- Encloses one leg of a roof sensor mast and its cables, and backs a glued-on camera pod.
- Datum: mast axis; x outward, z up from the underside of the mast bridge's flat top.
- The bridge is 4.8 mm plate, 184 mm wide: level to x = 150, sloping to x = 242, z = -144, then level. A tongue 6.2 mm wide continues to x = 343.
- M4 threads in the bridge: x = 138, y = ±76.
- A round sensor drum stands inboard: neck radius 135 mm, with a wider body, radius 152 mm, from z = 70 upward.
- The roof lies at z = -148 (x = 242), -160 (x = 300) and -173 (x = 340).
- The pod, about 0.7 kg, hangs on the outer wall; the tongue should take its weight. Its cables need a 24 mm passage.
- Sun and rain; 400 a year.

This is a thin hood over a metal bridge that does the real carrying. ASA weathers well unpainted, and injection moulding gives the curved shell and its screw wells in one piece.

The wall is 3 mm. The sides lean in from 123 to 99 mm either side of the middle, so the hood leaves its mould easily and clears the 92 mm half-width of the bridge. Its top is at z = 69, just under the drum's body, and a round cut-out follows the neck with 0.5 to 2 mm of air. The lower edge stays about 3 mm above the roof.

Two deep wells let M4 screws reach the bridge from above. Their 3 mm floors sit directly on the plate. The wells lie just outside the drum's body and have no drain, so if they were left open, rain would stand up to 61 mm deep on the screws. A soft EPDM plug, 13 mm across and 10 mm long, is therefore pressed flush into each mouth once the screw is tight. The well narrows from 12 mm at the mouth to 11.5 mm at the plug's foot, which squeezes the rubber by 1 to 1.5 mm and holds it there.

An 8 mm hole in the outer wall takes the 6.2 x 4.8 mm tongue, whose diagonal is 7.8 mm. The pod's weight so goes into metal. This hole and the 24 mm cable way are drilled afterwards, which saves slides in the mould.

The part in CadQuery (millimetres):

```python
"""Mast leg cover."""

import cadquery as cq

PLATE_5 = 4.76
CLEAR = {3: 3.4, 4: 4.5, 6: 6.6, 8: 9, 10: 11, 12: 13}
FITTING_D = 24
ARCH_FOOT = 1386
ARCH_TOP = 1530
LEG_TOP = 1599
DRUM_Z = ARCH_TOP + PLATE_5
DRUM_NECK_R = 135
LEG_SCREWS = [(138, -76), (138, 76)]
TONGUE_HOLE = 8
SHELL = 3


def prism(corners):
    """An outline (x, z), extruded across the whole width of the leg."""
    return cq.Workplane("XZ", origin=(0, 130, 0)).polyline(corners).close().extrude(260)


def fitting_hole(place, d=FITTING_D):
    return cq.Workplane("YZ", origin=place).circle(d / 2).extrude(15, both=True)


LEG_KNEE, LEG_ANKLE = 150, 242


def leg_form(w):
    """The left leg of the mast as a solid, w under its surface; z = 0 is the underside of the bridge's flat top."""
    top, low = LEG_TOP - ARCH_TOP, 1340 - ARCH_TOP
    knuckle = (335 - w, 1405 - ARCH_TOP - w / 3)
    shoulder = (195 - w / 2, top - w)
    side = (
        prism([(60, low), (337 - w, low), knuckle, shoulder, (60, top - w)])
        .edges(cq.selectors.NearestToPointSelector((knuckle[0], 0, knuckle[1])))
        .fillet(40 - w)
        .edges(cq.selectors.NearestToPointSelector((shoulder[0], 0, shoulder[1])))
        .fillet(50 - w)
    )
    front = (
        cq.Workplane("YZ")
        .polyline([(125 - w, low), (99 - w, top), (w - 99, top), (w - 125, low)])
        .close()
        .extrude(400)
    )
    return (
        side.intersect(front)
        .faces("<Y or >Y")
        .edges()
        .filter(lambda e: e.Center().x > 61 and e.Center().z > low + 1)
        .fillet(12 - w)
    )


LEG_CABLE_WAY = (312, 0, -95)
TONGUE_SEAT = (335, 0, ARCH_FOOT + PLATE_5 / 2 - ARCH_TOP)


def screw_wells(w):
    """The wells of the two screws, w outside their surface; a 13 mm rubber plug closes each 12 mm mouth."""
    well = cq.Solid.makeCone(4.5 + w, 6 + w, LEG_TOP - DRUM_Z - SHELL + w)
    return (
        cq.Workplane("XY", origin=(0, 0, PLATE_5 + SHELL - w))
        .pushPoints(LEG_SCREWS)
        .eachpoint(lambda loc: well.moved(loc), True)
    )


drilled = True

foot, top = ARCH_FOOT - ARCH_TOP, LEG_TOP - ARCH_TOP

arch = prism([
    (0, 0), (LEG_KNEE, 0), (LEG_ANKLE, foot - 1), (300, foot - 13),
    (340, foot - 25), (340, -250), (0, -250),
])
drum_neck = (
    cq.Workplane("XZ")
    .polyline([(0, -1), (DRUM_NECK_R + 2, -1), (DRUM_NECK_R + 0.5, top + 1), (0, top + 1)])
    .close()
    .revolve(360, (0, 0, 0), (0, 1, 0))
)
screw_holes = (
    cq.Workplane("XY", origin=(0, 0, -300))
    .pushPoints(LEG_SCREWS)
    .circle(CLEAR[4] / 2)
    .extrude(600)
)

cover = (
    leg_form(0)
    .cut(leg_form(SHELL))
    .cut(arch)
    .cut(drum_neck)
    .union(screw_wells(SHELL))
    .cut(screw_wells(0))
    .cut(screw_holes)
)
if drilled:
    cover = cover.cut(fitting_hole(LEG_CABLE_WAY)).cut(fitting_hole(TONGUE_SEAT, TONGUE_HOLE))

result = cover
```
